- Takes the drive from a small motor and passes it on, at up to 3,600 rpm; it should run quietly.
- Turns freely on a fixed steel pin, 1.0 mm in diameter.
- Datum: the front thrust face, distances rearward in mm. The rear thrust face is at 3.9. Float: 0.1 each way.
- Motor pinion: 9 teeth, module 0.3, shift +0.4, from 2.4 to 4.4, centre distance 7.37. Ratio 40:9 down.
- Driven wheel: 50 teeth, module 0.3, shift −0.35, from 0.7 to 2.4, centre distance 9.02. Ratio 5:1 down. All teeth 20°.
- The driven wheel's hub reaches to 6.67 from this axis, behind its teeth.
- Tooth loads at a stall: 0.8 N from the motor, 2.8 N onto the wheel.
- Grease, dry rooms, 0 to 40 °C; 60,000 a year.

Speed matters more than strength here. Acetal slides well on a steel pin and runs quietly against a metal pinion, and 2.8 N over 1.7 mm of face at module 0.3 is a unit load of only 5.5 MPa.

The ratios give 40 teeth for the wheel and 10 for the pinion. I mould them as one piece, 3.7 mm long, with both rows and the bore in the same core. That length on the pin keeps the wheel from wobbling.

The wheel can be thin, 0.9 mm, as it takes just 0.8 N. It sits at the rear end, 0.5 mm behind the driven wheel, and its 6.2 mm tip radius clears that wheel's hub by 0.5 mm.

The pinion's +0.35 shift thickens its roots and leaves 0.67 mm of material around the 1.06 mm bore. Moulded teeth vary, so I take 0.03 mm off each pinion tooth and 0.06 mm off each wheel tooth for backlash.

The model, in build123d:

```python
"""First gear.

z = 0 is the pinion's front face, 0.1 behind the front thrust face from which the brief measures; z points rearward.
FIRST_AT and FIRST_WHEEL_AT count from a face 2.2 in front of that thrust face.
"""

import math
from build123d import *

LEAD_IN, SMALL_LEAD_IN = 0.3, 0.2  # chamfers for a bore's mouth; this gear has the small one, at its front end
STAGE_1 = (0.3, 9, 40, 0.4)
STAGE_2 = (0.3, 10, 50, 0.35)
PRESSURE_ANGLE = 20
PINION_ADDENDUM, ROOT_FILLET = 0.9, 0.3  # modules; the short addendum keeps a land on the shifted teeth
MOULDED_PINION = (1.35, 0.03)
MOULDED_WHEEL = (1.35, 0.06)
FIRST_AT, FIRST_WHEEL_AT, FIRST_WHEEL_T = 2.3, 5.1, 0.9
PIN_D = 1
GEAR_PLAY = 0.06
BASE = (Align.CENTER, Align.CENTER, Align.MIN)


def polar(radius, degrees, centre=(0, 0)):
    return centre[0] + radius * math.cos(math.radians(degrees)), centre[1] + radius * math.sin(math.radians(degrees))


def bore(diameter, depth, lead_in=LEAD_IN):
    """A hole from z = 0 toward +z, with a chamfer at its mouth."""
    with BuildPart(mode=Mode.PRIVATE) as hole:
        Cylinder(diameter / 2, depth, align=BASE)
        Cone(diameter / 2 + lead_in, diameter / 2, lead_in, align=BASE)
    return hole.part


def pinion_tip(stage):
    module, pinion, _, shift = stage
    return module * (pinion / 2 + PINION_ADDENDUM + shift)


def wheel_tip(stage):
    module, _, wheel, shift = stage
    return module * (wheel / 2 + 1 - shift)


def gear_outline(module, teeth, shift, tip, dedendum, backlash):
    """A blank less its gaps, which have involute flanks and rounded roots."""
    pressure = math.radians(PRESSURE_ANGLE)
    base = module * teeth / 2 * math.cos(pressure)
    root, blend = module * (teeth / 2 - dedendum + shift), module * ROOT_FILLET

    def half_gap(radius):
        roll = math.acos(min(base / radius, 1))
        half = (math.pi / 2 - 2 * shift * math.tan(pressure) + backlash / module) / teeth
        return math.degrees(half - math.tan(pressure) + pressure + math.tan(roll) - roll)

    def flank(radius, side):
        return polar(radius, side * half_gap(radius))

    knee, end = root + blend, tip + module / 20
    start = base if base > knee + blend / 4 else knee
    floor = half_gap(knee) - math.degrees(blend / root)
    with BuildSketch(mode=Mode.PRIVATE) as gap:
        with BuildLine():
            for side in (-1, 1):
                RadiusArc(polar(root, side * floor), flank(knee, side), side * blend)
                if start > knee:
                    Line(flank(knee, side), flank(start, side))
                Spline(*[flank(start + (end - start) * (k / 4) ** 1.5, side) for k in range(5)])
            ThreePointArc(polar(root, -floor), (root, 0), polar(root, floor))
            Polyline(flank(end, -1), (end + module / 2, 0), flank(end, 1))
        make_face()
    with BuildSketch(mode=Mode.PRIVATE) as outline:
        Circle(tip)
        with PolarLocations(0, teeth, start_angle=180 / teeth):
            add(gap.sketch, mode=Mode.SUBTRACT)
    return outline.sketch


def pinion_outline(stage, form):
    return gear_outline(stage[0], stage[1], stage[3], pinion_tip(stage), *form)


def wheel_outline(stage, form):
    return gear_outline(stage[0], stage[2], -stage[3], wheel_tip(stage), *form)


ARBOR_SHOULDER = FIRST_WHEEL_AT + FIRST_WHEEL_T

with BuildPart() as gear:
    extrude(pinion_outline(STAGE_2, MOULDED_PINION), amount=FIRST_WHEEL_AT - FIRST_AT)
    with BuildSketch(Plane.XY.offset(FIRST_WHEEL_AT - FIRST_AT)):
        add(wheel_outline(STAGE_1, MOULDED_WHEEL))
    extrude(amount=FIRST_WHEEL_T)
    add(bore(PIN_D + GEAR_PLAY, ARBOR_SHOULDER - FIRST_AT, SMALL_LEAD_IN), mode=Mode.SUBTRACT)

result = gear.part
```
